- Moves the air of a 60 mm axial fan: about 23 l/s free and 950 Pa shut off, at 16,000 rpm. 60,000 a year.
- Datum: the fan's outlet face, z towards the inlet. Air flows towards the datum.
- It is carried by a steel cup, 30 mm outside, open end at z 13.5, closed end at z 33.5 with a 5 mm corner. The end plate is 1.2 mm thick and has three 2.2 mm holes on a 17.5 mm circle. Torque is 20 N mm.
- A brass disc, 10.5 mm across and 1.2 mm high, sits in the middle of the cup's end.
- Duct bore: 57.1 mm at z 15.5, widening to 57.4 mm at z 30. Fixed vanes end near z 10; a grille begins at z 39.5.
- The finished rotor needs places for a last balance trim.
- UL 94 V-0, up to 40 °C.

The tips run at 47 m/s beside a fixed duct, so stiffness and a true seat on the cup matter most. I mould the impeller in PBT-GF30 V0 directly over the cup. Three keys fill the cup's holes and end in 3.2 mm heads inside, so it can neither turn nor lift off.

The hub is 33 mm across, a 1.5 mm wall round the cup, which the draft thins to 1.2 mm where the 6.5 mm rounded front begins. A 12.5 mm eye leaves room for the brass disc.

The seven blades are 56 mm across, which leaves 0.56 mm to the duct at its narrow end. Each spans 46 degrees of a 51.4 degree pitch, so none hides another along the axis and the mould's halves shut between them. The blades are cambered and thin towards the tip, from 1.6 to 1.3 mm at the crown (2.3 to 1.5 mm measured along the axis), with blunt edges that mould fully.

Three pits in the hub's front, 2.6 mm across and 0.4 mm deep, take the last balance trim.

The part in FreeCAD (millimetres):

```python
"""Impeller."""

from math import copysign, radians, tan

import FreeCAD as App
import Part
from FreeCAD import Vector

FAN_T = 38
HUB_D, HUB_Z, HUB_WALL, HUB_R, HUB_EYE, HUB_SLOPE = 33, (13.5, 35), 1.5, 6.5, 12.5, tan(radians(1))
PIT_CIRCLE, PIT_D, PIT_H, PITS = 17.5, 2.6, 0.4, 3
KEY_D, KEY_HEAD = 2.2, 3.2
BLADES, TIP_D, BLADE_SPAN, BLADE_Z, CAMBER = 7, 56, 46, (16, 29.5), 0.1
BLADE_CUTS = [(14.5, 0, 1.5, 2.4), (28.5, 6, 1, 1.5)]  # radius, sweep in degrees, thickness along z at the edges and at the crown
YOKE_D, YOKE_Z, YOKE_T, YOKE_R = HUB_D - 2 * HUB_WALL, (HUB_Z[0], HUB_Z[1] - HUB_WALL), 1.2, HUB_R - HUB_WALL


def turned(*profile, seam=180):
    """A solid of revolution about z from points (radius, z)."""
    points = [Vector(r, 0, z) for r, z in profile]
    face = Part.Face(Part.makePolygon(points + points[:1]))
    return face.revolve(Vector(0, 0, 0), Vector(0, 0, 1), 360).rotated(Vector(0, 0, 0), Vector(0, 0, 1), seam)


def ring(outer, inner, low, high):
    return turned((inner / 2, low), (outer / 2, low), (outer / 2, high), (inner / 2, high))


def around(shape, count):
    """Copies of a shape spread evenly about z."""
    return [shape.rotated(Vector(0, 0, 0), Vector(0, 0, 1), i * 360 / count) for i in range(count)]


def round_top(body, corner, high):
    """Fillet the outer edge of the top face."""
    rims = [edge for edge in body.Edges if abs(edge.CenterOfMass.z - high) < 1e-5]
    return body.makeFillet(corner, [max(rims, key=lambda edge: edge.Length)])


def mean_line(radius, sweep, span, heights):
    """Trailing edge, crown and leading edge of a blade, cut square to its radius."""
    tail, nose = (radius * tan(radians(sweep + half)) for half in (-span / 2, span / 2))
    low, high = heights
    return [(tail, low), ((tail + nose) / 2, low + (0.5 + CAMBER) * (high - low)), (nose, high)]


def blade(cuts, span, heights, inner, outer):
    """A cambered blade along +x with blunt edges, trimmed to the ring between two diameters."""
    sections = []
    for radius, sweep, edge, crown in cuts:
        line = mean_line(radius, sweep, span, heights)
        upper, lower = (
            [Vector(radius, u, z + way * t / 2) for (u, z), t in zip(line, (edge, crown, edge))] for way in (1, -1)
        )
        sections.append(
            Part.Wire(
                [
                    Part.Arc(upper[0], upper[1], upper[2]).toShape(),
                    Part.LineSegment(upper[2], lower[2]).toShape(),
                    Part.Arc(lower[2], lower[1], lower[0]).toShape(),
                    Part.LineSegment(lower[0], upper[0]).toShape(),
                ]
            )
        )
    foil = Part.makeLoft(sections, True, True)
    return foil.common(ring(outer, inner, 0, FAN_T))


def under_blade(cuts, span, heights):
    """All that lies below a blade's mean line, drafted under the leading edge."""
    sections = []
    for radius, sweep, edge, _ in cuts:
        tail, crown, nose = (Vector(radius, u, z) for u, z in mean_line(radius, sweep, span, heights))
        foot = nose.y + copysign(2 * HUB_SLOPE * nose.z, span)
        sides = Part.makePolygon(
            [
                nose,
                Vector(radius, nose.y, nose.z - edge / 2),
                Vector(radius, foot, -1),
                Vector(radius, tail.y, -1),
                tail,
            ]
        )
        sections.append(Part.Wire([Part.Arc(tail, crown, nose).toShape()] + sides.Edges))
    return Part.makeLoft(sections, True, True)


def cup(diameter, corner, low, high):
    body = Part.makeCylinder(diameter / 2, high - low, Vector(0, 0, low))
    return round_top(body, corner, high)


low, high = HUB_Z
radius, lean, root = HUB_D / 2, HUB_SLOPE * (high - low), HUB_D - HUB_WALL
vane = (
    turned((root / 2, low), (radius + 0.1, low), (radius + 0.1 + lean, high), (root / 2, high))  # under a blade the hub is drafted the other way
    .common(under_blade(BLADE_CUTS, BLADE_SPAN, BLADE_Z))
    .fuse(blade(BLADE_CUTS, BLADE_SPAN, BLADE_Z, root, TIP_D))
)

hub = turned(
    (HUB_EYE / 2, low),
    (radius, low),
    (radius - lean, high),
    (HUB_EYE / 2, high),
    seam=20,  # hidden behind the leading edge of a blade
)
impeller = round_top(hub, HUB_R, high).multiFuse(around(vane, BLADES))
impeller = impeller.cut(cup(YOKE_D, YOKE_R, *YOKE_Z))

# headed keys through the yoke
shank = Part.makeCylinder(KEY_D / 2, YOKE_T, Vector(PIT_CIRCLE / 2, 0, YOKE_Z[1] - YOKE_T))
head = Part.makeCylinder(KEY_HEAD / 2, YOKE_T, Vector(PIT_CIRCLE / 2, 0, YOKE_Z[1] - 2 * YOKE_T))
impeller = impeller.multiFuse(around(shank.fuse(head), PITS))

# pits for the last trim of the balance
pit = Part.makeCylinder(PIT_D / 2, PIT_H, Vector(PIT_CIRCLE / 2, 0, high - PIT_H))
result = impeller.cut(around(pit, PITS)).removeSplitter()
Part.show(result)
```
